This soft actuator lies along the back of the thumb on a therapy glove and bends it both ways with at least 0.07 N·m, on air at 100 kPa (130 kPa at stall) and suction of 65 kPa. Seven holders carry it, the first six 6.5 mm long with an 11 mm seat: from the first, two follow at 23.5 mm steps in a straight line, then four at 12.8° steps on an arc of 88 mm radius at its axis; the thumb bends about a line 14 mm below that axis, and each of the last four gaps opens by 20° and closes by 28° from there. A nipple's 9.3 mm barb with an 8.6 mm root enters the first holder's end, where a 1.5 mm rear wall and the nipple's 1 mm collar leave 4 mm of seat for the mouth. The last holder grips a 6.4 mm stem, 2 mm long, with a button behind it in a slot 3.8 mm long and 10 mm high, which also takes the 1.3 mm cap of a plug, and 20,000 are needed a year for 50,000 cycles each.

Suction is the weak side. On a 14 mm lever, 0.07 N·m asks 5 N, and at 65 kPa that is 77 mm² before the folds take their share. Crests of 16 mm and roots of 10 mm give about 119 mm², or 7.7 N.

Each gap has four folds. In a curved gap they share 13.1 mm. Opening by 20° takes 4.9 mm and leaves 8.2 mm on the axis, just over the 7.6 mm at which the crests touch. But the gap then leans back by 7.2°, which takes another 0.9 mm at the crests' backs, 7 mm above the axis. That leaves 7.3 mm, so there the crests touch in the last degree and are squeezed by 0.3 mm in all. Closing adds 6.8 mm. So I mould it in the resting curl, near mid-stroke.

The material is high-tear silicone of 75 Shore A. The wall is 0.7 mm, and hoop stress in a crest at stall is 0.13 × 7.65 / 0.7 = 1.4 MPa. It is pressed in one length round a core, so every wall is set by steel.

Plain 11 mm necks fill the seats. The mouth is a cuff with an 8.6 mm bore and 1.2 mm wall, thick enough to crimp. The tip has a 9.4 mm button and a 3.5 mm hole through which the core is held, to be plugged afterwards.

The part in CadQuery (millimetres):

```python
"""Thumb bellows. Its skin runs from the button down the outside to the mouth, up the inside again, and across the button's face."""

import math
import cadquery as cq

long_gap = 23.5  # from holder to holder on the wrap
straight_gaps = [long_gap, long_gap]
holder_count = 7
thumb_arc = (75, 12.8)  # the cloth at rest: its radius, and its bend from holder to holder
axis_h = 13  # bellows' axis above the cloth
crest_d, neck_d, folds, crest_r, root_r = 16, 11, 4, 0.95, 0.3
bellows_bore, bellows_wall = 8.6, 0.7  # one bore through roots and necks; the folds keep round to -1 bar, and swell 5 % at the pump's stall
root_d = bellows_bore + 2 * bellows_wall
socket_l = 4
stem_d, button_d, button_t, shoulder_l = 6.4, 9.4, 2.5, 0.3  # the tip
tip_bore, tip_wall = 3.5, 1  # the core is held through the tip too
clip_l = 6.5
anchor_wall = 2
collar_t = 1


def turn_x(angle):
    return cq.Location((0, 0, 0), (1, 0, 0), angle)


class Curl:
    """The arc of a digit's cloth."""

    def __init__(self, radius, step):
        self.radius, self.step = radius, step

    def along(self, angle):
        return cq.Location((0, 0, -self.radius)) * turn_x(-angle) * cq.Location((0, 0, self.radius))


thumb_curl = Curl(*thumb_arc)
gaps = straight_gaps + [thumb_curl] * (holder_count - 1 - len(straight_gaps))


def gap_frame(gap, share):
    """The frame at a share of the way from one holder to the next; a gap is a length or a Curl."""
    return gap.along(gap.step * share) if isinstance(gap, Curl) else cq.Location((0, gap * share, 0))


def holders():
    """The frames of the thumb's holders, from base anchor to tip anchor, in the frame of the base anchor."""
    frames = [cq.Location((0, 0, 0))]
    for gap in gaps:
        frames.append(frames[-1] * gap_frame(gap, 1))
    return frames


def fold_rings(gap, wall):
    """The circles (frame, diameter) of the folds from one neck to the next, this far under the outer skin; each run of them spans a rounded crest or root."""
    next_axis = (gap_frame(gap, 1) * cq.Location((0, 0, axis_h))).toTuple()[0]
    length = math.dist(next_axis, (0, 0, axis_h)) - clip_l
    rise, step = (crest_d - root_d) / 2 - crest_r - root_r, length / (2 * folds)
    flank = math.atan2(rise, step) + math.asin((crest_r + root_r) / math.hypot(rise, step))

    def arc(y, d, radius):
        return [((y + abs(radius) * math.sin(flank * k / 2)) / length, d - 2 * radius * (1 - math.cos(flank * k / 2))) for k in range(-2, 3)]

    crest, root = (crest_d - 2 * wall, crest_r - wall), (root_d - 2 * wall, -root_r - wall)
    neck, inset = (root, 0) if wall else ((neck_d, -root_r), (neck_d - root_d) / 2 / math.tan(flank))
    runs = [arc(inset, *neck)[2:], *(arc(i * step, *(crest if i % 2 else root)) for i in range(1, 2 * folds)), arc(length - inset, *neck)[:3]]
    return [[(gap_frame(gap, share) * cq.Location((0, clip_l * (0.5 - share), axis_h)), d) for share, d in run] for run in runs]


def bellows_rings(inside=False):
    """The circles of a bellows' outer or inner skin from its mouth to its button, in the frame of the base anchor."""
    frames = holders()
    folded = [[(frame * ring, d) for ring, d in run] for frame, gap in zip(frames, gaps) for run in fold_rings(gap, bellows_wall if inside else 0)]
    face, end = -clip_l / 2, button_y + button_t
    if inside:
        mouth_d, tip = bellows_bore, [(face - tip_wall, tip_bore), (end, tip_bore)]
    else:
        mouth_d, tip = neck_d, [(face - shoulder_l, neck_d), (face, stem_d), (button_y, stem_d), (button_y + 0.05, button_d), (end, button_d)]
    return [[(cq.Location((0, collar_front, axis_h)), mouth_d)], *folded[:-1], *([(frames[-1] * cq.Location((0, y, axis_h)), d)] for y, d in tip)]


def circle_at(frame, d):
    return cq.Edge.makeCircle(d / 2).moved(frame * turn_x(-90))


def loft_skin(circles):
    """The side of a loft, without its flat ends."""
    loft = cq.Solid.makeLoft([cq.Wire.assembleEdges([circle]) for circle in circles])
    return [face for face in loft.Faces() if face.geomType() != "PLANE"]


def skin_faces(runs):
    """A skin that is lofted through each run of circles, and runs straight from one run to the next."""
    runs = [[circle_at(*ring) for ring in run] for run in runs]
    flanks = [cq.Face.makeRuledSurface(a[-1], b[0]) for a, b in zip(runs, runs[1:])]
    return flanks + [face for run in runs if len(run) > 1 for face in loft_skin(run)]


collar_y = clip_l / 2 - socket_l - collar_t  # the nipple's collar bears here on the base anchor
button_y = anchor_wall - clip_l / 2  # the bellows' button bears here on the tip anchor
collar_front = collar_y + collar_t

runs = [run[::-1] for run in bellows_rings()[::-1]] + bellows_rings(inside=True)
bellows = cq.Solid.makeSolid(cq.Shell.makeShell(skin_faces(runs + runs[:1]))).fix()

result = cq.Workplane(obj=bellows)
```
